- Sets the height of a probe by hand: it stands on a fixed hard pad and carries a nut that lifts the table.
- Datum: the pad's face, z = 0 upward.
- Nut: brass, 7 mm long, 5.94 mm across at its top, which lies at z 14 with the table at zero. From there it goes 8 mm up and 5 mm down. At the top the screw must stop against it.
- 25 µm of needle overtravel should take about 30° of knob, and clockwise must lower the table.
- Lower end: a hardened crowned pin, 2.44 mm across and 2.5 mm long.
- Upper end: a knob with a 5.5 mm bore that takes 6 mm of shaft. Its hollow hub, 7.5 mm wide, leaves room for a collar.
- Load: up to 28 N downward.
- At most 0.005 mm of play; no plating; 400 a year.

Overtravel of 25 µm in 30° means 0.3 mm a turn, so the thread is M4 × 0.3. The nut moves while the screw stays, so a left-hand thread is needed for clockwise to lower the table. The lead angle is about 1.4°, so 28 N can't turn it back.

It is turned from stainless steel 17-4PH, which needs no plating, and lapped to its nut.

The nut's top reaches z 22, so a 7 mm collar begins there, 0.5 mm thick, and fits inside the knob's hub. The neck below it is 3.5 mm across, for the thread's run-out. At the top of travel 5.8 mm of thread still engages; at the bottom, all 7 mm.

The hard pin is bonded in a flat-bottomed hole, 0.7 mm proud, so its thrust bears on metal. A 5.47 mm spigot, 6 mm long, carries the knob, with a flat for a set screw.

CAD program (CadQuery, mm):

```python
"""Z screw."""

import cadquery as cq

CORNER = 0.5
LEAD_IN = 0.3
Z_SCREW_D = 4
Z_SCREW_L = 22.5
Z_SCREW_NECK_D = 3.5
SCREW_NECK_L = 1.2
COLLAR_D, COLLAR_H = 7, 0.5
SPIGOT_D = 5.5
Z_SPIGOT_L = 6
SPIGOT_FLAT = 0.4
SPIGOT_PLAY = 0.03
TIP_D = 2.5
TIP_L = 2.5
TIP_PROUD = 0.7
NOSE_D = 3.6
NOSE_L = 1.2

d = Z_SCREW_D
length = Z_SCREW_L
neck = Z_SCREW_NECK_D
spigot = Z_SPIGOT_L

r, stop, top = (SPIGOT_D - SPIGOT_PLAY) / 2, length - COLLAR_H, length + spigot
nose = [(0, TIP_PROUD), (NOSE_D / 2, TIP_PROUD), (d / 2, TIP_PROUD + NOSE_L)]
relief = [(d / 2, stop - SCREW_NECK_L), (neck / 2, stop - SCREW_NECK_L), (neck / 2, stop)]
collar = [(COLLAR_D / 2, stop), (COLLAR_D / 2, length)]
section = [*nose, *relief, *collar, (r, length), (r, top - LEAD_IN), (r - LEAD_IN, top), (0, top)]
screw = cq.Workplane("XZ").polyline(section).close().revolve(360, (0, 0, 0), (0, 1, 0))

# its flat floor takes the tip's thrust
tip_hole = cq.Workplane("XY", origin=(0, 0, TIP_PROUD)).circle(TIP_D / 2).extrude(TIP_L - TIP_PROUD)
screw = screw.cut(tip_hole)

# flat for the set screw
flat = cq.Workplane("XY", origin=(SPIGOT_D / 2 - SPIGOT_FLAT, 0, length + CORNER)).box(
    SPIGOT_D, SPIGOT_D, spigot, centered=(False, True, False)
)
screw = screw.cut(flat)

result = screw
```
